On a welding robot's elbow sits a round pot in which the cable harness divides. Its lid has two jobs: it keeps dust and spatter out, and it carries the block of sockets inside, so that both come out together for service.

From the pot's axis: the rim is 100 across, chamfered by 1 mm at its top edge, with a bore of 78. It has four M4 threads on an 89 circle, at 45° to the block's long side. Sealing compound closes the joint.

The block is 46 × 62 × 36, weighs 110 g, and has two M4 threads 42 apart on its long centre line. Plugs are pushed into it by hand with the lid off. Outside, the forearm turns past the lid, about 18 mm above the rim at the nearest, so lid and screw heads must stay within 10 mm of the rim. Make 60 a year.

A flat disc is all this needs. I make it 98 across, so that it ends where the rim's chamfer begins and no edge stands out to catch a cable. That leaves a seat 10 mm wide for the compound.

It is 3 mm thick. Only four screws press it down, and a thin sheet could bow between them and open the seal; it also has to stay flat when plugs are pushed into the block. Even under screw heads 4 mm high it stands only 7 mm above the rim, clear of the forearm.

Six 4.5 mm holes do the fastening: four on the 89 circle for the rim, two 42 apart for the block. The outer ones leave a little over 2 mm to the edge, enough for screws that only pull down.

Cold-rolled DC01 comes flat and smooth, which suits sealing and painting. Laser cutting makes disc and holes together, with no bending.

The model, in build123d:

```python
"""Pot lid."""

import math
from typing import NamedTuple
from build123d import *

UP = (0, 0, 1)
AHEAD = (1, 0, 0)
FAR = (0, 1, 0)
ON = (Align.CENTER, Align.CENTER, Align.MIN)
PITCH = {3: 0.5, 4: 0.7, 5: 0.8, 6: 1, 8: 1.25, 10: 1.5, 12: 1.75, 16: 2, 20: 2.5}
TAP_DRILL = {3: 2.5, 4: 3.3, 5: 4.2, 6: 5, 8: 6.8, 10: 8.5, 12: 10.2, 16: 14, 20: 17.5}
CLEARANCE = {3: 3.4, 4: 4.5, 5: 5.5, 6: 6.6, 8: 9, 10: 11, 12: 13.5, 16: 17.5, 20: 22}
HEAD = {3: 5.5, 4: 7, 5: 8.5, 6: 10, 8: 13, 10: 16, 12: 18, 16: 24, 20: 30}  # ISO 4762
SUNK_HEAD = 2.24  # ISO 10642, times the thread
DRILL_POINT = 118
LEAD_IN = 0.6


class Bolts(NamedTuple):
    """A circle of screws."""
    size: int
    circle: float
    count: int
    start: float = 0


POT_D = 100
POT_LID_T = 3
POT_LID_BOLTS = Bolts(4, 89, 4, 45)
POT_BLOCK = (46, 62, 36)


class Cut(NamedTuple):
    """Like holes or a pocket, from their mouths at spots, against the direction out."""
    kind: str
    spots: list
    out: tuple
    d: float
    depth: float
    through: bool = False
    sink: float = 0
    washer: float = 0


def clear(spots, out, size, depth):
    return Cut("drill", spots, out, CLEARANCE[size], depth, True)


def facing(spot, out):
    """The plane at spot that looks along out."""
    return Plane(spot, x_dir=FAR if abs(Vector(out).X) > 0.999 else Vector(AHEAD).project_to_plane(Plane((0, 0, 0), z_dir=out)), z_dir=out)


def polar(radius, angle):
    return radius * math.cos(math.radians(angle)), radius * math.sin(math.radians(angle))


def circle_of(bolts, place):
    """The spots of a circle of screws about the z of a plane or location."""
    place = place.location if isinstance(place, Plane) else place
    return [tuple((place * Pos(*polar(bolts.circle / 2, bolts.start + k * 360 / bolts.count))).position) for k in range(bolts.count)]


def row(count, pitch):
    return [(k - (count - 1) / 2) * pitch for k in range(count)]


def counterbore_d(feature):
    return max(HEAD[feature.d], feature.washer) + (1 if feature.d < 10 else 2)


def drilled_depth(feature):
    """How far the drill's full diameter goes under a blind thread or reamed hole."""
    return feature.depth + {"tap": 2 * PITCH.get(feature.d, 0), "ream": 1}.get(feature.kind, 0)


def first_drill(feature):
    if feature.kind == "tap":
        return TAP_DRILL[feature.d]
    if feature.kind == "ream":
        return round(feature.d, 1) - (0.2 if feature.d <= 13 else 0.5)
    return feature.d if feature.kind == "drill" else CLEARANCE[feature.d]


def turned(outline):
    """The solid of an outline (radius, z) about z."""
    with BuildPart() as solid:
        with BuildSketch(Plane.XZ) as section:
            Polygon(*outline, align=None)
        revolve(section.sketch, Axis.Z)
    return solid.part


def hole_outline(feature):
    radius, deep = feature.d / 2, -feature.depth
    if feature.kind == "seat":
        return [(0, 0), (radius + LEAD_IN, 0), (radius, -LEAD_IN), (radius, deep), (0, deep)]
    if feature.kind == "pocket":
        return [(0, 0), (radius, 0), (radius, deep), (0, deep)]
    drill = first_drill(feature) / 2
    if feature.kind == "counterbore":
        wide = counterbore_d(feature) / 2
        return [(0, 0), (wide, 0), (wide, -feature.sink), (drill, -feature.sink), (drill, deep), (0, deep)]
    if feature.kind == "countersink":
        wide = round(SUNK_HEAD * feature.d, 1) / 2
        return [(0, 0), (wide, 0), (drill, drill - wide), (drill, deep), (0, deep)]
    if feature.through:
        return [(0, 0), (radius, 0), (radius, deep), (0, deep)]
    end = -drilled_depth(feature)
    under = [(drill, deep), (drill, end)] if feature.kind != "drill" else []
    return [(0, 0), (radius, 0), (radius, deep), *under, (0, end - drill / math.tan(math.radians(DRILL_POINT / 2)))]


def slot_between(a, b, width, plane=Plane.XY):
    a, b = Vector(a), Vector(b)
    with BuildSketch(plane) as slot:
        SlotCenterPoint((a + b) / 2, b, width)
    return slot.sketch


def cutters(feature):
    if feature.kind == "pocket" and len(feature.spots) == 2:
        plane = facing(feature.spots[0], feature.out)
        end = plane.to_local_coords(Vector(feature.spots[1]))
        return [Solid.extrude(slot_between((0, 0), (end.X, end.Y), feature.d, plane).face(), plane.z_dir * -feature.depth)]
    tool = turned(hole_outline(feature))
    return [facing(spot, feature.out).location * tool for spot in feature.spots]


def machine(*features):
    """Takes holes and pockets out of the part that is being built."""
    if features:
        add([cutter for feature in features for cutter in cutters(feature)], mode=Mode.SUBTRACT)


POT_LID_BLOCK_HOLES = clear([(0, y, POT_LID_T) for y in row(2, POT_BLOCK[1] - 20)], UP, 4, POT_LID_T)

with BuildPart() as lid:
    Cylinder(POT_D / 2 - 1, POT_LID_T, align=ON)
    machine(clear(circle_of(POT_LID_BOLTS, Pos(0, 0, POT_LID_T)), UP, 4, POT_LID_T), POT_LID_BLOCK_HOLES)

result = lid.part
```
